- Hides the power cables that lie on a cabinet's roof from people in the aisle.
- One stands on each 600 mm wide cabinet, in line with its neighbours.
- At least 400 mm of hidden height is needed above the roof.
- Datum: the front face of the screen, on the cabinet's centreline.
- Four M6 threads in the roof: 265 mm either side, 18 and 58 mm behind the datum.
- The first cable lies 73 mm behind the datum.
- Someone may push the top edge with 100 N, from either side.
- Dry room; seen from the front.
- 1,200 a year. The shop cuts, folds and welds sheet and has no press tools.

A flat sheet this tall would flap when pushed, so the edges do the work. I fold 2 mm DC01 into a wall 588 mm wide and 480 mm high, which leaves 12 mm to the next one. Rims of 18 mm run up the sides and across the top.

The foot is 70 mm deep, just short of the cables, and takes the four screws in 6.6 mm holes. Low down the side rims widen from 18 mm at a height of 200 to 70 mm at a height of 20, and are welded to the foot as gussets. They keep the bottom fold from opening.

The weakest section is where the gussets end. A push of 100 N acts 280 mm above it: 28,000 / 404 mm³ = 69 MPa. The screws on the pulled side see about 0.44 kN each.

It is laser-cut, folded, welded at the corners and powder-coated.

The part in FreeCAD (millimetres):

```python
"""Upstand. Low down, the side rims widen into gussets that are welded to the foot."""

import FreeCAD as App
import Part
from FreeCAD import Vector

DUCT_T = 2
M6_CLEAR = 6.6
UPSTAND_W, UPSTAND_H, UPSTAND_Y, UPSTAND_RIM, UPSTAND_FOOT = 588, 480, 218, 18, 70
UPSTAND_SCREWS, GUSSET_H = [(x, UPSTAND_Y + y) for x in (-265, 265) for y in (18, 58)], 200


def block(w, h, y, bends, r):
    """Block from y to the rear, centred on the wall, with its two front edges along bends rounded."""
    box = Part.makeBox(w, UPSTAND_FOOT, h, Vector(-w / 2, y, (UPSTAND_H - h) / 2))
    edges = [
        e
        for e in box.Edges
        if e.CenterOfMass.y < y + 1 and abs(e.tangentAt(e.FirstParameter).dot(bends)) > 0.5
    ]
    return box.makeFillet(r, edges)


# Wall with the side rims
side_h = UPSTAND_H - 4 * DUCT_T
sides = block(UPSTAND_W, side_h, 0, Vector(0, 0, 1), 2 * DUCT_T).cut(
    block(UPSTAND_W - 2 * DUCT_T, side_h, DUCT_T, Vector(0, 0, 1), DUCT_T)
)

# Wall with the top rim and the foot
foot_w = UPSTAND_W - 4 * DUCT_T
ends = block(foot_w, UPSTAND_H, 0, Vector(1, 0, 0), 2 * DUCT_T).cut(
    block(foot_w, UPSTAND_H - 2 * DUCT_T, DUCT_T, Vector(1, 0, 0), DUCT_T)
)

# Rims are narrow above the gussets
trim_points = [
    Vector(-UPSTAND_W, y, z)
    for y, z in [
        (UPSTAND_FOOT, 20),
        (UPSTAND_FOOT, UPSTAND_H),
        (UPSTAND_RIM, UPSTAND_H),
        (UPSTAND_RIM, GUSSET_H),
    ]
]
trim = Part.Face(Part.makePolygon(trim_points + trim_points[:1])).extrude(Vector(2 * UPSTAND_W, 0, 0))

screws = [
    Part.makeCylinder(M6_CLEAR / 2, 4 * DUCT_T, Vector(x, y - UPSTAND_Y, -2 * DUCT_T))
    for x, y in UPSTAND_SCREWS
]

result = sides.cut(trim).fuse(ends.cut(trim)).cut(screws).removeSplitter()
Part.show(result)
```
